This sink forms the left side of a 1 kW servo drive and cools it in still 40 °C air. Positions are back from the drive's front and up from its underside, in mm. A power module 24 wide and 38 high has screws at (73.5, 27.5) and (73.5, 62.5); a rectifier's is at (80.9, 112), a transistor's at (51.3, 81). Their live legs leave 1.5 mm or more above the sink and need 3 mm of air to it. At rated output the module feeds the motor 4.4 A and the rectifier passes 4 A. Board spacers stand at (21.7 and 95.7, 14 and 172), (132.7, 12), (132.7, 174) and (21.7, 66), and the rear plate's screws at (132.7, 54) and (132.7, 136), all M3. A 1 mm cover, 184 high outside, is screwed to both ends at 14.3 and 103.1 back. Room is 9 to 145.5 back and 25 mm thick; 4,000 a year.

Long fins of one section call for an extrusion, here 6063-T6, cut 182 mm long to fit inside the cover. The fins stand upright, so warm air rises between them.

All the screws on the flat side lie on a 7.4 mm grid, so I make that the fin pitch. Each tapped hole then goes through the 6 mm base and comes out in a gap, where the drill meets no fin. There are 19 fins, 19 mm high. The inner ones are 1.8 mm thick and lightly serrated. The surface outside the case is about 0.16 m². Still air in gaps 5.6 mm wide and 182 mm high takes up only some 3 W/m²K, or 0.48 W/K.

At rated output the rectifier gives off about 7 W (4 A through two diodes at 0.9 V) and the module some 20 W (three legs at a mean 4 A and 1.2 V, and about 6 W of switching). Fins 12 mm high would give only about 0.11 m². Even at the 4 W/m²K of shallower gaps and a hotter sink, these 27 W would warm it by 61 K, to about 101 °C, and the module's case, which may reach 100 °C, would get hotter still. So the fins are 19 mm high, which with the base fills the 25 mm of room, and the bar is anodised black. Left bare, the sink would still reach about 96 °C. Black, the 0.03 m² that faces outwards also radiates some 7 W/m²K, or 0.21 W/K. That makes 0.69 W/K in all, and the 27 W warm the sink by 39 K, to about 79 °C. Paste and base add some 0.4 K/W under the module, or 8 K at its 20 W, so its case stays near 87 °C. The holes are tapped after anodising and the earth screw's seat is milled bare, 0.2 mm deep, so that both make contact.

Pockets 2 mm deep lie under the live legs. With the lowest leg 1.5 mm up, that leaves 3.5 mm below it. The module keeps a 17 mm wide land to cool through.

The cover's screws enter the ends at mid-thickness of the base. The front fin is 4.5 mm thick and tapped M4 for an earth screw.

The part in FreeCAD (millimetres):

```python
"""Heat sink."""

import math

import FreeCAD as App
import Part
from FreeCAD import Vector

CASE_D = 147
CASE_H = 184
COVER_T = 1
PLATE_T = 1.5
PLATE_SCREW_Z = (54, 136)
SINK_FACE, SINK_BASE, FIN_TIP, SINK_FRONT = -54, 6, -79, 9
FINS, FIN_PITCH, FIN_FIRST, FIN_T, FRONT_FIN_T, END_FIN_T = 19, 7.4, 10.6, 1.8, 4.5, 2.6
SERRATIONS, SERRATION_PITCH, SERRATION_DEPTH = 6, 1.6, 0.2
EARTH_SCREW_AT = (-66, 14)
EARTH_SEAT_D, EARTH_SEAT_DEPTH = 10, 0.2  # milled bare after the black anodising, as the holes are tapped after it
MODULE = (24, 38, 3.5)
MODULE_SCREWS = 35
BRIDGE = (25, 35, 5)
BRIDGE_PINS = 22
CHOPPER = (15.9, 10.2, 4.7)
CHOPPER_LEGS = [(-15.6, 2.54), (-19.6, 0), (-15.6, -2.54)]  # gate, collector, emitter
MODULE_LAND, RELIEF_W, RELIEF_DEPTH, RELIEF_R = 17, 11, 2, 3.5


def fin_gap(k):
    """The middle of a gap between fins, where a drill comes out clear."""
    return FIN_FIRST + FIN_PITCH * (k + 0.5)


SINK_END, PORT_X, PORT_Y = CASE_D - PLATE_T, SINK_FACE - SINK_BASE / 2, (fin_gap(0), fin_gap(12))
STACK_POSTS = [(fin_gap(k), z) for k in (1, 11) for z in (14, 172)]  # y, z; they carry both boards
POWER_POSTS = [(fin_gap(16), 12), (fin_gap(16), 174), (fin_gap(1), 66)]
PLATE_SCREWS = [(fin_gap(16), z) for z in PLATE_SCREW_Z]
MODULE_AT, BRIDGE_AT, CHOPPER_AT = (fin_gap(8), 45), (fin_gap(9), 112), (fin_gap(5), 81)
MODULE_BOLTS = [(MODULE_AT[0], MODULE_AT[1] + side * MODULE_SCREWS / 2) for side in (-1, 1)]


def outline(corners, z):
    """A closed face at height z through (x, y) or (x, y, radius of that corner)."""
    points = [Vector(c[0], c[1], z) for c in corners]
    bends = []  # start, middle and end of each corner
    for i, corner in enumerate(corners):
        at = points[i]
        if len(corner) < 3:
            bends.append((at, None, at))
            continue
        radius = corner[2]
        before = (points[i - 1] - at).normalize()
        after = (points[(i + 1) % len(points)] - at).normalize()
        half = before.getAngle(after) / 2
        reach = radius / math.tan(half)
        middle = at + (before + after).normalize() * (radius / math.sin(half) - radius)
        bends.append((at + before * reach, middle, at + after * reach))
    edges = []
    for i, (start, middle, end) in enumerate(bends):
        edges.append(Part.LineSegment(bends[i - 1][2], start).toShape())
        if middle is not None:
            edges.append(Part.Arc(start, middle, end).toShape())
    return Part.Face(Part.Wire(edges))


def relief_pocket(at, wide, high):
    """A pocket in the mounting face, centred at (y, z), with round corners."""
    corner = Vector(SINK_FACE - RELIEF_DEPTH, at[0] - wide / 2, at[1] - high / 2)
    box = Part.makeBox(RELIEF_DEPTH, wide, high, corner)
    along_x = [e for e in box.Edges if e.BoundBox.XLength > RELIEF_DEPTH / 2]
    return box.makeFillet(RELIEF_R, along_x)


def sink_corners():
    """The extruded section: a base with serrated fins, and a plain thicker one at each end."""
    root, a, b = SINK_FACE - SINK_BASE, SINK_FRONT + FRONT_FIN_T, SINK_END - END_FIN_T
    serrations = [(FIN_TIP + SERRATION_PITCH * (1 + k / 2), FIN_T / 2 - SERRATION_DEPTH * (k % 2)) for k in range(2 * SERRATIONS - 1)]
    flank = [(FIN_TIP, FIN_T / 2, 0.6), *serrations, (root, FIN_T / 2, 1)]
    fin = [(x, -half, *r) for x, half, *r in reversed(flank)] + flank
    fins = [(x, FIN_FIRST + FIN_PITCH * k + y, *r) for k in range(1, FINS - 1) for x, y, *r in fin]
    return [(SINK_FACE, SINK_END, 0.5), (SINK_FACE, SINK_FRONT, 0.5), (FIN_TIP, SINK_FRONT, 0.5), (FIN_TIP, a, 0.5), (root, a, 1), *fins, (root, b, 1), (FIN_TIP, b, 0.5), (FIN_TIP, SINK_END, 0.5)]


SINK_TAPS = STACK_POSTS + POWER_POSTS + PLATE_SCREWS + MODULE_BOLTS + [BRIDGE_AT, CHOPPER_AT]
SINK_PORT_DEPTH = 8.5
SINK_RELIEFS = [((y + aside, z), RELIEF_W, long) for (y, z), aside, long in (
    *[(MODULE_AT, side * (MODULE_LAND + RELIEF_W) / 2, MODULE[1] + 8) for side in (-1, 1)], (BRIDGE_AT, 1 - BRIDGE_PINS, BRIDGE[1] + 6), (CHOPPER_AT, CHOPPER_LEGS[0][0] - 1, CHOPPER[1] + 5))]

part = outline(sink_corners(), COVER_T).extrude(Vector(0, 0, CASE_H - 2 * COVER_T))

cuts = [Part.makeCylinder(3 / 2, SINK_BASE, Vector(SINK_FACE, y, z), Vector(-1, 0, 0)) for y, z in SINK_TAPS]
for relief in SINK_RELIEFS:
    cuts.append(relief_pocket(*relief))
for z, way in ((COVER_T, 1), (CASE_H - COVER_T, -1)):
    for y in PORT_Y:
        cuts.append(Part.makeCylinder(3 / 2, SINK_PORT_DEPTH, Vector(PORT_X, y, z), Vector(0, 0, way)))
        cuts.append(Part.makeCylinder(2.5 / 2, SINK_PORT_DEPTH + 1.5, Vector(PORT_X, y, z), Vector(0, 0, way)))
earth = Vector(EARTH_SCREW_AT[0], SINK_FRONT, EARTH_SCREW_AT[1])
cuts.append(Part.makeCylinder(4 / 2, FRONT_FIN_T, earth, Vector(0, 1, 0)))
cuts.append(Part.makeCylinder(EARTH_SEAT_D / 2, EARTH_SEAT_DEPTH, earth, Vector(0, 1, 0)))

result = part.cut(cuts).removeSplitter()
Part.show(result)
```
